Two ball bearings carry the slowly turning mast of a laser receiver. They share one housing bore, and something must hold their outer rings apart.

- Housing bore: 31.98 mm diameter, 18.5 mm deep to its shoulder.
- Bearings: two 6804, each 20 × 32 × 7 mm. One lies on the shoulder; the other ends flush with the housing's mouth.
- The outer rings' flat faces run from 28.7 mm outward. The inner rings, 23.8 mm across, turn at up to 30 rpm and must stay free.
- Axial load: about 6 N of receiver weight, or 100 N if somebody leans on it.
- The piece goes in by hand, after the lower bearing.
- 300 needed yearly.

The bearings leave 18.5 − 2 × 7 = 4.5 mm between them, and that is the length. The part is a plain ring, turned from 6061 bar. Even 100 N on about 100 mm² of ring face is only 1 MPa, so nothing harder is called for.

The outside is 31.85 mm, 0.13 mm under the bore. The ring drops in by hand if it's kept level. Tipped by about 2° it can catch in the bore, and a light tap on its high side then frees it. Its exact centring doesn't matter because it only passes axial force.

The bore is 28.5 mm. The ring then lies on the outer rings' flat faces and stays more than 2 mm clear of the inner rings all round. All four edges have 0.3 mm chamfers, so no burr holds a bearing off its seat. Both faces are turned square, since they set how well the two outer rings line up.

The part in CadQuery (millimetres):

```python
"""Mast spacer. Lies between the outer rings of the two bearings."""

import cadquery as cq

BEARINGS = {"6903": (17, 30, 7, 21.2), "6001": (12, 28, 8, 17.1), "6801": (12, 21, 5, 14.9),  # bore, outside, width, inner ring
            "6004": (20, 42, 12, 27), "6804": (20, 32, 7, 23.8), "30/8": (8, 22, 11, 12.5), "R8": (12.7, 28.575, 7.94, 17.5),
            "3001": (12, 28, 12, 17.1)}
FLANGE_TOP = 382
MAST_BEARING_Z = 363.5


def make_spacer(bore_d, d, length):
    return (
        cq.Workplane("XY")
        .circle(d / 2)
        .circle(bore_d / 2)
        .extrude(length)
        .edges("%CIRCLE")
        .chamfer(0.3)
    )


_, d, width, _ = BEARINGS["6804"]

result = make_spacer(28.5, d - 0.15, FLANGE_TOP - MAST_BEARING_Z - 2 * width)
```
